The rear body of a tracked robot has a raised tower of thin sheet covers. Something has to span the hull under its roof, hold the edges of three covers and carry a warning beacon.

Interfaces, with x forward, y from the centre line and z from the ground:
- Hull walls: outer faces at y = ±192, with M6 threads at x = -520 and -436, z = 515. Below these, an M8 screw head 14 mm wide stands on each wall at x = -469, z = 495.
- Roof: 2 mm sheet, underside at z = 628, flat out to y = ±140. It then slopes to about z = 603 at y = ±185, and the flanks lean out to y = ±201 at z = 548.
- Cover screws, M5 from above: x = -534 and -424, y = ±105.
- Beacon screws, M5 from above through a 7 mm foot and the roof: x = -456, y = ±64. The beacon weighs 1.2 kg.
- Pipes, valves and cables lie beneath, up to z = 575 within y = ±145 and up to z = 540 beside that.
- Outdoors, wet, shaken by driving. 60 a year.

A strip folded into an arch reaches both hull walls and leaves the space below it free. It is laser-cut from S235 and bent four times: a flat top, two sloping shoulders and two upright legs. The shoulders run from y = 128 at the roof to y = 197 at z = 548, which keeps them inside the sloping covers. The inside bend radius is 6 mm and the rolling direction runs along the strip, because 5 mm S235 may crack at a radius of 4 mm. The flat strip is about 541 mm long.

The strip is 132 mm wide, from x = -544 to -412, so both rows of cover screws and the beacon land on one piece. I make it 5 mm thick for the threads: M5 holes tapped in the top get one diameter of engagement, and nobody has to hold a nut under the roof. A beacon screw of 14 mm passes the 7 mm foot and 2 mm of roof and fills that thread exactly.

The legs lie flat on the hull walls with two 6.6 mm holes each, and end at z = 505, 3 mm above the M8 heads. Paint keeps the rust off.

The model, in build123d:

```python
"""Tower bow. Carries the roof and the beacon"""

from itertools import combinations
from math import acos, degrees, pi, tan
from build123d import *

RIGHT, LEFT = -1, 1
SIDES = {RIGHT: "right", LEFT: "left"}
CLEAR = {3: 3.4, 4: 4.5, 5: 5.5, 6: 6.6, 8: 9, 10: 11, 12: 13}
HULL_Y = 192
SKIN = 2
ROOF_Z = 630
ROOF_SCREWS = (-424, 105)
TAIL_SCREWS = (-534, 105)
BOW_X, BOW_T, BOW_SCREWS = (-544, -412), 5, [(-520, 515), (-436, 515)]
BEACON_X = -456
BEACON_SCREWS = [(0, -64), (0, 64)]
Z = Vector(0, 0, 1)
CUT = Mode.SUBTRACT


def shifted(points, by):
    return [(x + by[0], y + by[1]) for x, y in points]


def disc(d, centre=(0, 0)):
    return Face(Wire.make_circle(d / 2, Plane((*centre, 0))))


def slab(faces, z0, z1, mode=Mode.ADD, on=Plane.XY):
    """Extrudes one face or several from z0 to z1 of a plane."""
    faces = faces if isinstance(faces, list) else [faces]
    add([Solid.extrude(face.moved(on.offset(z0).location), on.z_dir * (z1 - z0)) for face in faces], mode=mode)


def holes(points, d, z0, z1, on=Plane.XY):
    slab([disc(d, p) for p in points], z0, z1, CUT, on)


def folded(facets, t, radius, outward, relief=6, wide=None):
    """Folded sheet. Each facet lists its corners on the skin that faces outward; facets that share two corners are joined by a bend there. wide: facet, and the larger radius of its bend."""
    facets = [[Vector(p) for p in facet] for facet in facets]
    faces = [Face(Wire.make_polygon(facet)) for facet in facets]
    normals, bends = {0: faces[0].normal_at() * (1 if faces[0].normal_at().dot(Vector(outward)) > 0 else -1)}, []
    for i, j in sorted(combinations(range(len(facets)), 2), key=lambda pair: pair[1]):
        shared = [p for p in facets[i] if any((p - q).length < 1e-6 for q in facets[j])]
        if len(shared) == 2:
            a, b = shared
            along, into = (b - a).normalized(), []
            for k in (i, j):
                way = faces[k].normal_at().cross(along)
                into.append(way if faces[k].is_inside((a + b) / 2 + way) else -way)
            normals[j] = -along.cross(into[1]) * along.cross(into[0]).dot(normals[i])
            angle, convex = pi - acos(into[0].dot(into[1])), into[1].dot(normals[i]) < 0
            bends.append((i, j, a, b, along, into, angle, (wide or {}).get(j, radius) + t if convex else -radius))
    for i, j, a, b, along, into, angle, r in bends:
        for k, way in zip((i, j), into):
            p, q, back = a - along * relief, b + along * relief, way * abs(r) * tan(angle / 2)
            faces[k] = max(faces[k].cut(Face(Wire.make_polygon([p - way * 0.01, q - way * 0.01, q + back, p + back]))).faces(), key=lambda f: f.area)
    solids = [Solid.extrude(face, normals[k] * -t) for k, face in enumerate(faces)]
    for i, j, a, b, along, into, angle, r in bends:
        setback = abs(r) * tan(angle / 2)
        spans = [[s for v in faces[k].vertices() if abs((Vector(v) - a).dot(way) - setback) < 1e-4 and -relief - 1e-4 < (s := (Vector(v) - a).dot(along)) < (b - a).length + relief + 1e-4] for k, way in zip((i, j), into)]
        p, q = (a + into[0] * setback + along * s for s in (max(map(min, spans)), min(map(max, spans))))
        hinge = Axis(p - normals[i] * r, normals[i].cross(normals[j]))
        solids.append(Solid.revolve(Face(Wire.make_polygon([p, q, q - normals[i] * t, p - normals[i] * t])), degrees(angle), hinge))
    add(solids[0].fuse(*solids[1:], tol=1e-4))


with BuildPart() as part:
    y, top = HULL_Y + BOW_T, ROOF_Z - SKIN
    line = [((-128, top), (128, top))] + [pair for s in SIDES for pair in (((s * 128, top), (s * y, 548)), ((s * y, 548), (s * y, 505)))]
    folded([[(BOW_X[0], *a), (BOW_X[0], *b), (BOW_X[1], *b), (BOW_X[1], *a)] for a, b in line], BOW_T, 6, Z)  # the rolling direction runs along the strip, across the bends
    holes(BOW_SCREWS, CLEAR[6], -y - 1, y + 1, Plane.XZ)
    holes([(x, s * y) for s in SIDES for x, y in (ROOF_SCREWS, TAIL_SCREWS)] + shifted(BEACON_SCREWS, (BEACON_X, 0)), 5, top - BOW_T, top)

result = part.part
```
